A driverless vehicle charges by driving up to a dock whose sprung shoes press on two contacts. Design one contact. Depth is from the back of the plastic block that holds it.

- Shoe: 12 x 20 mm, upright, landing up to 8 mm off in any direction, with 100 N.
- Current: 32 A at 48 V, several times a day, with some wear from sliding.
- Block: 17 mm thick. The contact must not stand out of its front. The two contacts' centres are 54 mm apart, and the plastic between them should stay at least 20 mm wide.
- Cable: an angled lug with a 14 mm round palm and a 6.4 mm hole, put on from the back. Its clamping must not rely on the plastic, which creeps.
- 400 a year, indoors.

The shoe can land anywhere within 28 x 36 mm, so the face is 30 x 42 mm. The next contact is 54 mm away, which leaves 24 mm between them for the insulator.

Behind the face plate a stem of 10 x 24 mm passes through the block and stands 0.3 mm out of its back. The lug is screwed onto this stem, copper on copper, so that the joint stays tight if the plastic creeps. With a flush stem that isn't sure: the stem and the plastic behind the plate are then both 6.5 mm, so if the plastic comes out only 0.1 mm thicker, the palm lands on it first and the joint loosens as it creeps. So the stem is 6.8 mm long, held to ±0.1 mm, and the block's designer is asked to hold the 6.5 mm of plastic and the block's 17 mm to ±0.1 mm too. The stem then stands at least 0.1 mm out of the block's back. The lug's palm is 4 mm wider than the stem and overlaps the block on both sides. It therefore also keeps the contact from falling out at the front.

The plate is 10 mm thick. With the 6.8 mm stem the contact is 16.8 mm deep, also held to ±0.1 mm. Pressed back by the shoe, its face lies 0.5 mm below the block's front. If the cable pushes it forward until the palm meets the block, it still stays 0.2 mm below. The longest contact in the thinnest block is then level with the front, but doesn't stand out. The M6 thread is 11 mm deep and blind, so the face stays whole. About 1.9 mm of copper can wear away before the drilled hole shows. Copper bar is milled to shape, with 4 mm corners.

The model, in OpenSCAD:

```openscad
// Charging contact.

$fn = 96;

eps = 0.01;

charge_block = [112, 66, 17];
contact = [30, 42, 10];
contact_stem = [10, 24];  // it passes through the block, so that the lug is clamped on copper
stem_proud = 0.3;  // it stands so far out of the block's back, so that the lug never lands on the plastic first
corner_r = 4;

contact_seat = charge_block[2] - contact[2] - 0.5;

// M6 blind tap
tap_d = 6;
tap_pitch = 1;
tap_depth = 11;
drill_point = 140;


module plate(width, height, r) {
    offset(r = r)
        square([width - 2 * r, height - 2 * r], center = true);
}


// A blind thread is drilled three pitches deeper.
module blind_tap(d, pitch, depth, point) {
    r = (d - pitch) / 2;
    deep = depth + 3 * pitch;
    rotate_extrude()
        polygon([
            [0, -eps],
            [d / 2, -eps],
            [d / 2, depth],
            [r, depth],
            [r, deep],
            [0, deep + r / tan(point / 2)]
        ]);
}


difference() {
    union() {
        translate([0, 0, -stem_proud])
            linear_extrude(contact_seat + stem_proud + eps)
                plate(contact_stem[0], contact_stem[1], corner_r);
        translate([0, 0, contact_seat])
            linear_extrude(contact[2])
                plate(contact[0], contact[1], corner_r);
    }
    translate([0, 0, -stem_proud])
        blind_tap(tap_d, tap_pitch, tap_depth, drill_point);
}
```
